A lifting arm's turret turns endlessly on a fixed upright spindle. Design the housing that joins the turret to its two bearings.

Heights run from the top of the spindle's flange:
- Tapered bearing cups of 150 mm outside diameter at 14 to 46 and 78 to 110 mm, thrust toward each other.
- Shaft seals of 150 mm outside diameter at 2 to 14 and 110 to 122 mm.
- The turret's floor is 25 mm thick, from 100 to 125 mm, and joins this part. Its hole is 180.2 mm.
- Bolt heads on the flange leave a free diameter of 240 mm.

The arm tilts the turret with 11 kN m. The bearings need fresh grease from outside through an M6 nipple. Expect dust and oil. Yearly need: 60.

Two seats must stay in line under 11 kN m, so both are cut in one turned piece of S355, which also welds to the floor.

The seats are 149.95 mm, a press fit for the cups. Between them a 32 mm land of 140 mm bore gives each cup a 5 mm shoulder. The same bores run on to both mouths and take the seals.

Outside, 194 mm leaves a wall of 22 mm. At 100 mm height the body steps down to 180 mm. The floor drops over this neck and rests on the step, so the weld does not have to locate it. The neck is the weakest ring: 11 kN m / 296,000 mm3 = 37 MPa.

Welding distorts the bores, so they are jig-ground afterwards. The nipple's hole enters at 62 mm, midway between the bearings. The lower end stops 2 mm above the flange.

The part in CadQuery (millimetres):

```python
"""Slew hub."""

import cadquery as cq

LEAD_IN = 1
CUP_PRESS = 0.05
BORE, OUTER, WIDTH, GAP = 100, 150, 32, 32  # 32020 and KMK 20
COLLAR_L = 14
SEAL_W = 12
CUP_SHOULDER = 5
HUB_GAP = COLLAR_L - SEAL_W
SLEW_HUB_D, SLEW_HUB_L, SLEW_HUB_STEP, TURRET_FLOOR_T = 194, 125, 180, 25

# The hub's bore: two seats with a shoulder between.
seat = OUTER - CUP_PRESS
shoulder = OUTER - 2 * CUP_SHOULDER
near = COLLAR_L + WIDTH
far = near + GAP

step = SLEW_HUB_L - TURRET_FLOOR_T
piece = (
    cq.Workplane("XZ")
    .polyline([
        (SLEW_HUB_D / 2, HUB_GAP),
        (SLEW_HUB_D / 2, step),
        (SLEW_HUB_STEP / 2, step),
        (SLEW_HUB_STEP / 2, SLEW_HUB_L),
        (seat / 2, SLEW_HUB_L),
        (seat / 2, far),
        (shoulder / 2, far),
        (shoulder / 2, near),
        (seat / 2, near),
        (seat / 2, HUB_GAP),
    ])
    .close()
    .revolve(360, (0, 0, 0), (0, 1, 0))
    .faces("<Z or >Z")
    .edges()
    .chamfer(LEAD_IN)
)

# From the nipple's thread to the room between the bearings.
SLEW_NIPPLE = cq.Workplane("XZ", origin=(0, -SLEW_HUB_D / 2, near + GAP / 2))
grease_way = SLEW_NIPPLE.circle(5 / 2).extrude(-(SLEW_HUB_D - BORE) / 2)
thread = SLEW_NIPPLE.circle(6 / 2).extrude(-8)

result = piece.cut(grease_way).cut(thread)
```
